- Lower half of a toy car's gearboxes and wheel bearings. It closes against a frame at the axle plane (z = 0, depth positive; x across, y aft, from the car's centre).
- Axles: 4 mm, at y ±40, |x| from 18 outward, up to 650 rpm. An anvil must reach each inner end from below.
- Fixed gear pins: 2 mm, at y 0 and ±15.4, |x| 16.5 to 28.5. Gear tips reach 13.0 mm radius.
- Two motors rest at z 1.5, at y ±11.8.
- Frame bosses, 5 mm, reach z 1 at (±15.8, ±29); others end at z 0 at (±33.6, ±33.8). All take 2.3 mm screws.
- Shell tubes, 7.4 mm, pass at (±14.5, −44.5) and (±13, 52).
- Deeper than z 11.8, a battery bay fills |x| < 14.6.
- A slide switch, 12.7 × 6.6 mm, lies in the lower shell's pocket at (0, 50.4), its back at z 8.5; the cover must hold it down there. Its terminals, at x 0 and ±4.7, reach up to z 5.3. Before that shell goes on, a 5.9 × 4.5 mm power plug comes up through the deck at (0, 52.2). Two battery leads pass just ahead of the switch.
- Loads: 118 N fore-and-aft at an outer bearing, shared with the frame; 73 N pushing a gear pin off the plane.
- 200,000 a year.

Axles and gear pins lie in the joint plane, so I part the moulding there. All seats then open to the core and need no slides. ABS is stiff enough and cheap at this volume.

The deck is 1.5 mm thick. The gear hoods have a 13.5 mm inside radius, 0.5 mm clear of the tips, and stay outside the battery bay. Axle seats are 4.2 mm, for running play; pin seats are 2.04 mm, because pins should not rattle. The outer bearing is half of an 8 mm collar reaching to |x| 35, braced by two ribs, with a screw ear beside it against the crash load.

The gears push their pins straight off the joint, so four screws near the gear rows back up the four at the bearings. Counterbores of 5.2 mm take the frame's bosses and locate the cover. Two ribs hold up each motor. Under the deck, a frame 1.2 mm high bears on the switch's back along both ends and at the aft corners. The deck is open inside it for the terminals and leads, and on through its aft bar for the plug. A 5.4 × 4 mm window behind each axle lets the anvil in.

The part in build123d (millimetres):

```python
"""Gear cover. The lower tray, drawn with its deck up: in the car it is turned over about y."""

import math
from build123d import *

WALL = 1.5
RIB = 1.3
DRAFT = 1.0
RIB_DRAFT = 0.6
PLAY, LEAD_IN = 0.2, 0.3
BOSS_D = 5.0
CLEAR_D = 2.6
HEAD_ROOM_D = 5.0
TUBE_D = 7.4  # round a sunk screw head
WHEELBASE = 80
AXLE_Y = WHEELBASE / 2
MOTOR_MODULE, PINION_TEETH, SPUR_TEETH = 0.5, 9, 44
TRAIN_MODULE = 0.6
IDLER_TEETH = 41
WHEEL_TEETH = 41
IDLER_Y = AXLE_Y - TRAIN_MODULE * (IDLER_TEETH + WHEEL_TEETH) / 2
MOTOR_REACH, MOTOR_Z = MOTOR_MODULE * (PINION_TEETH + SPUR_TEETH) / 2, 6
MOTOR_ANGLE = math.degrees(math.asin(MOTOR_Z / MOTOR_REACH))
MOTOR_Y = MOTOR_REACH * math.cos(math.radians(MOTOR_ANGLE))
CAN_FLATS = 15
CAN_L = 25
MOTOR_X = CAN_L / 2
WELL_X = 15.55
PIN_D, PIN_L, PIN_X = 2, 12, 16.5  # stock gear shafts, held close in length for their blind seats
AXLE_D = 4
AXLE_X = 18
AXLE_RUN = 0.2
SEAT_PLAY = 0.04
PARTITION_X, TUNNEL_X, OUTER_X = 17.9, 22, 27.3  # inner faces of a gearbox
COLLAR_D, COLLAR_X, INNER_BEARING_X = 8, 35, 19.3
COLLAR_RIB_AT, LUG_H, EAR_H = 2, 6.8, 3.3  # two ribs brace each half collar, and a screw beside it joins the cover's ear to the frame's lug
BEARING_SCREWS = [(sx * 33.6, sy * (AXLE_Y - 6.2)) for sx in (1, -1) for sy in (1, -1)]
BAND = [(14.6, -62.2), (31, -54.4), (31, 54), (22, 60)]
BAND_H, BAND_EDGE = 7.3, 0.4
BAND_STEP, BAND_STEP_Z = 0.25, 3.1  # the gear cover's band steps back below its seam
DECK_Z = BAND_H - WALL
HOOD_R, HOOD_WALL = MOTOR_Z + CAN_FLATS / 2, 1.2
WELL_Y = 22.5  # half length of the motor well
PAD_W, AXLE_PAD_W = 4.6, 6.8
ANVIL_HOLE = (5.4, 4)  # behind each axle, to back it while its rim is pressed on
COVER_SCREWS = [(sx * 15.8, sy * 29) for sx in (1, -1) for sy in (1, -1)]
SHELL_SCREWS = [(sx * x, y) for x, y in ((14.5, -44.5), (13, 52)) for sx in (1, -1)]
SPIGOT = 1.0
CHUTE = (8.4, 7.2)
CHUTE_Y = 52.2
SIDE_X = 31
SWITCH = (12.7, 6.6, 6.4)
SWITCH_PINS = 4.7
SWITCH_Y, SWITCH_Z = 50.4, -8.5


def both_sides(half):
    """A closed outline from its half at x >= 0."""
    return [*half, *((-x, *rest) for x, *rest in reversed(half) if x)]


def rectangle(x0, x1, y0, y1):
    (x0, x1), (y0, y1) = sorted((x0, x1)), sorted((y0, y1))
    return [(x0, y0), (x1, y0), (x1, y1), (x0, y1)]


def inset(points, by):
    """An anticlockwise outline with its edges moved inward: by one distance, or by one for each edge."""
    count, moved = len(points), []
    by = by if isinstance(by, list) else [by] * count
    for k, corner in enumerate(points):
        here = Vector(corner)
        a, b = (Vector(0, 0, 1).cross(edge).normalized() for edge in (here - Vector(points[k - 1]), Vector(points[(k + 1) % count]) - here))
        turn = a.cross(b).Z
        step = a * by[k] if abs(turn) < 1e-6 else Vector(by[k - 1] * b.Y - by[k] * a.Y, by[k] * a.X - by[k - 1] * b.X) / turn
        moved.append((here.X + step.X, here.Y + step.Y))
    return moved


def face(points, plane=Plane.XY):
    """A third number of a point is its corner's radius."""
    outline = Face(Wire.make_polygon([plane.from_local_coords(p[:2]) for p in points]))
    for x, y, radius in (p for p in points if len(p) == 3):
        outline = outline.fillet_2d(radius, [outline.vertices().sort_by_distance(plane.from_local_coords((x, y)))[0]])
    return outline


def lean(height, draft=DRAFT):
    return abs(height) * math.tan(math.radians(draft))


def prism(points, z0, z1, mode=Mode.ADD, draft=DRAFT):
    """An outline at z0, drawn to z1 and narrowing on the way."""
    solid = Solid.extrude(face(points, Plane.XY.offset(z0)), (0, 0, z1 - z0))
    if draft:
        sides = solid.faces().filter_by(Plane.XY, reverse=True)
        solid = solid.draft(sides, Plane((0, 0, z0), z_dir=(0, 0, z1 - z0)), draft)
    return merge([solid], mode)


def block(x0, x1, y0, y1, z0, z1, mode=Mode.ADD, draft=RIB_DRAFT):
    return prism(rectangle(x0, x1, y0, y1), z0, z1, mode, draft)


def posts(places, d, z0, z1, mode=Mode.ADD, draft=RIB_DRAFT):
    """Round bosses or holes, d across at z1 and wider toward z0."""
    with BuildPart(mode=Mode.PRIVATE) as pins:
        with BuildSketch(Plane.XZ):
            Polygon(*sorted_round([(0, z0), (d / 2 + lean(z1 - z0, draft), z0), (d / 2, z1), (0, z1)]), align=None)
        revolve(axis=Axis.Z)
    return merge([Pos(x, y) * pins.part for x, y, *_ in places], mode)


def sorted_round(points):
    """The same outline, anticlockwise."""
    area = sum(a[0] * b[1] - a[1] * b[0] for a, b in zip(points, [*points[1:], points[0]]))
    return points if area > 0 else points[::-1]


def merge(shapes, mode):
    solids = [solid for shape in shapes for solid in shape.solids()]
    return Part(solids) if mode == Mode.PRIVATE else add(solids, mode=mode)


def across(points, x0, x1, mode=Mode.ADD):
    """An outline in (y, z), drawn from x0 to x1."""
    return extrude(face(points, Plane.YZ.offset(x0)), abs(x1 - x0), dir=(x1 - x0, 0, 0), mode=mode)


def rods(d, x0, x1, places, mode=Mode.ADD):
    """Cylinders along x, at (y, z)."""
    return merge([Solid.make_cylinder(d / 2, abs(x1 - x0), Plane((min(x0, x1), y, z), z_dir=(1, 0, 0))) for y, z in places], mode)


def tunnel(x0, x1, z0, radius, mode):
    """The hood over a row of gears, or the room under it."""
    with BuildPart(mode=Mode.PRIVATE) as hood:
        with BuildSketch(Plane.YZ):
            SlotCenterToCenter(WHEELBASE, 2 * radius)
        extrude(amount=SIDE_X, both=True)
        block(x0, x1, -WHEELBASE, WHEELBASE, z0, radius + 1, Mode.INTERSECT, DRAFT)
    return merge([hood.part], mode)


def shaft_seats(d, x0, x1, places, mode):
    """Half-round seats along x, each with a lead-in."""
    mouth = both_sides([(d / 2 + LEAD_IN, 0), (d / 2 - LEAD_IN, 2 * LEAD_IN)])
    merge([across([(y + a, z) for a, z in mouth], x0, x1, Mode.PRIVATE) for y, _ in places], mode)
    rods(d, x0, x1, places, mode)


def outer_bearing():
    """A half collar round the x axis, braced to the band by two ribs."""
    with BuildPart(mode=Mode.PRIVATE) as bearing:
        for y in (COLLAR_RIB_AT, -COLLAR_RIB_AT):
            block(SIDE_X - 1, COLLAR_X - PLAY, y - RIB / 2, y + RIB / 2, 0, LUG_H)
        split(bisect_by=Plane((SIDE_X + 1, 0, LUG_H), z_dir=(1, 0, 1)), keep=Keep.BOTTOM)
        rods(COLLAR_D, SIDE_X - 1, COLLAR_X, [(0, 0)])
        split(bisect_by=Plane.XY)
    return bearing.part


def tray(well, step, lug):
    """The band and its deck, with half of each gearbox and of each bearing; well: it also roofs the motors; step: of its band; lug: the height at the bearings' screws."""
    top, outside, wall_x, end = HOOD_R + HOOD_WALL, OUTER_X + RIB, TUNNEL_X - RIB, WELL_Y + RIB
    axles, pins = [(-AXLE_Y, 0), (AXLE_Y, 0)], [(-IDLER_Y, 0), (0, 0), (IDLER_Y, 0)]
    partition = [(wall_x, -WHEELBASE), (TUNNEL_X, -WHEELBASE), (TUNNEL_X, -WELL_Y), (PARTITION_X, -WELL_Y), (PARTITION_X, WELL_Y), (TUNNEL_X, WELL_Y),
                 (TUNNEL_X, WHEELBASE), (wall_x, WHEELBASE), (wall_x, end), (WELL_X, end), (WELL_X, -end), (wall_x, -end)]
    with BuildPart(mode=Mode.PRIVATE) as half:
        prism(inset(both_sides(BAND), step), 0, BAND_H)
        chamfer(half.edges().group_by(Axis.Z)[-1], BAND_EDGE - step)
        if step:
            prism(both_sides(BAND), 0, BAND_STEP_Z)
        tunnel(wall_x, outside, BAND_H, top, Mode.ADD)
        block(-outside if well else WELL_X, outside, -end, end, BAND_H, top, draft=DRAFT)
        with BuildPart(mode=Mode.SUBTRACT):
            prism(inset(both_sides(BAND), WALL), 0, DECK_Z)
            prism(partition, 0, DECK_Z, Mode.SUBTRACT, -DRAFT)
        tunnel(TUNNEL_X, OUTER_X, 0, HOOD_R, Mode.SUBTRACT)
        block(PARTITION_X, OUTER_X, -WELL_Y, WELL_Y, 0, HOOD_R, Mode.SUBTRACT, DRAFT)
        if well:
            block(-WELL_X, WELL_X, -WELL_Y, WELL_Y, 0, HOOD_R, Mode.SUBTRACT, DRAFT)
        for places, x0, x1, width in ((pins, OUTER_X, SIDE_X - 0.6, PAD_W), (axles, OUTER_X, SIDE_X - 0.6, AXLE_PAD_W), (axles, INNER_BEARING_X, TUNNEL_X, AXLE_PAD_W)):
            merge([block(x0, x1, y - width / 2, y + width / 2, 0, DECK_Z, Mode.PRIVATE, -DRAFT) for y, _ in places], Mode.ADD)
        bearing = outer_bearing()
        merge([Pos(0, y) * bearing for y, _ in axles], Mode.ADD)
        posts(BEARING_SCREWS[:2], BOSS_D, 0, lug)
        for x, y in BEARING_SCREWS[:2]:
            block(SIDE_X - 0.8, x, y - BOSS_D / 2 + 0.4, y + BOSS_D / 2 - 0.4, 0, lug)
            block(SIDE_X - 0.8, COLLAR_X - 2 * PLAY, y, math.copysign(AXLE_Y - COLLAR_RIB_AT, y), 0, EAR_H)
        shaft_seats(AXLE_D + AXLE_RUN, AXLE_X, COLLAR_X, axles, Mode.SUBTRACT)
        shaft_seats(PIN_D + SEAT_PLAY, PIN_X - 0.1, PIN_X + PIN_L + 0.1, pins, Mode.SUBTRACT)
        split(bisect_by=Plane.YZ)
        mirror(about=Plane.YZ)
    return half.part


body = tray(well=False, step=BAND_STEP, lug=EAR_H)
with BuildPart() as cover:
    add(body)
    pins, edge = SWITCH_PINS + 1.1, SWITCH_Y + SWITCH[1] / 2
    for s in (1, -1):
        for x in (MOTOR_X - 5, 5 - MOTOR_X):  # two ribs hold each motor up against the frame's roof
            block(x - RIB / 2, x + RIB / 2, s * (MOTOR_Y - 5), s * (MOTOR_Y + 5), DECK_Z, CAN_FLATS / 2 - MOTOR_Z)
        block(s * (pins + 0.1), s * (pins + RIB), edge - SWITCH[1], edge, BAND_H, -SWITCH_Z)  # a frame holds the switch down in its pocket
    block(-pins - RIB, pins + RIB, edge - RIB, edge, BAND_H, -SWITCH_Z)
    posts(COVER_SCREWS, TUBE_D, DECK_Z, 0)
    posts(COVER_SCREWS, BOSS_D + PLAY, 0, SPIGOT, Mode.SUBTRACT, 10)
    posts(COVER_SCREWS, HEAD_ROOM_D, BAND_H, SPIGOT + WALL, Mode.SUBTRACT)
    posts(COVER_SCREWS, CLEAR_D, 0, BAND_H, Mode.SUBTRACT, 0)
    posts(SHELL_SCREWS, TUBE_D + 0.6, BAND_H, DECK_Z, Mode.SUBTRACT, 5)
    posts(BEARING_SCREWS, CLEAR_D, 0, EAR_H, Mode.SUBTRACT, 0)
    block(-pins, pins, SWITCH_Y - 7, edge - RIB - 0.1, BAND_H, DECK_Z, Mode.SUBTRACT)
    block(0.5 - CHUTE[0] / 2, CHUTE[0] / 2 - 0.5, SWITCH_Y, CHUTE_Y + CHUTE[1] / 2 - 0.4, -SWITCH_Z, DECK_Z, Mode.SUBTRACT)
    (length, width), near = ANVIL_HOLE, AXLE_X + 2 * LEAD_IN
    merge([block(sx * (near - length), sx * near, y - width / 2, y + width / 2, DECK_Z, BAND_H, Mode.PRIVATE, 0) for sx in (1, -1) for y in (AXLE_Y, -AXLE_Y)], Mode.SUBTRACT)

result = cover.part
```
